- Holds the lid of a sealed motor box shut, under water in a pool robot. 14 per robot, 840,000 a year.
- Datum: the rims' outer edge (x = 0, inward negative) and the middle of their joint thickness (y = 0).
- The two rims together are 7.7 thick, so their faces lie at y ±3.85.
- The lid has a pocket 0.5 deep in its top face, from x −12.5 to −14.8 and 6.6 wide.
- Lugs under the lower rim leave 24.6 between them.
- The seal pushes the rims apart with 900 N, shared with four screws: 50 N for each clip. Water pressure only helps.
- Goes on by hand, and comes off with a fingernail for repair.

A clip that springs open over the rims would have to be soft, and would then hold them loosely. This one slides on from the side, and its jaws never spread. It is a stiff C, 24 mm wide, with a 7.7 mm opening and a 0.6 mm flare as a lead-in.

The back is 2.9 mm thick. With 50 N at the tip of the jaws' flat, bending and pull make about 7 MPa, which suits glass-filled PP under lasting load.

Only a separate tongue bends. It is 6 mm wide and 1.45 thick, and its 0.4 mm barb drops into the lid's pocket. Lifting it that far over some 8 mm strains it about 1.3%. The tongue's end stands clear of the lid for a nail.

The piece is moulded along its width and parted in the middle, so it needs no slides.

The part in CadQuery (millimetres):

```python
"""Case clip. Slid along -x over both rims; their edge lies at x = 0, the joint's middle at y = 0. The jaws don't bend: a tongue on the upper one clicks into the cover, and a nail lifts it out."""

import cadquery as cq

CASE_Z = (42, 128)
CASE_RIM = 4.2
CASE_TOP = 131.5
RIM_MID = (CASE_TOP + CASE_Z[1] - CASE_RIM) / 2
CLIP_HALF, CLIP_BACK, TONGUE_HALF, TONGUE_BARB = 12, 3, 3, (12.6, 0.4)  # the barb's distance from the rim's edge, and its height

half, (reach, barb) = CASE_TOP - RIM_MID, TONGUE_BARB
jaw = [(0.1, half), (-2.6, half), (-4.4, half + 0.6), (-4.4, half + 1.6), (-1, half + 2.7), (CLIP_BACK - 1, half + 2.7), (CLIP_BACK, half + 1.6)]
tongue = [(-2, half + 0.25), (-reach, half + 0.25), (-reach, half - barb), (-reach - 0.6, half - barb), (-reach - 3.4, half + 0.9), (-reach - 3.4, half + 1.7), (-2, half + 1.7)]
clip = (
    cq.Workplane("XY")
    .polyline([*((x, -y) for x, y in jaw), *jaw[::-1]])
    .close()
    .extrude(CLIP_HALF, taper=0.55)
    .mirror("XY", union=True)
)
clip = clip.union(cq.Workplane("XY").polyline(tongue).close().extrude(TONGUE_HALF, both=True))

result = clip
```
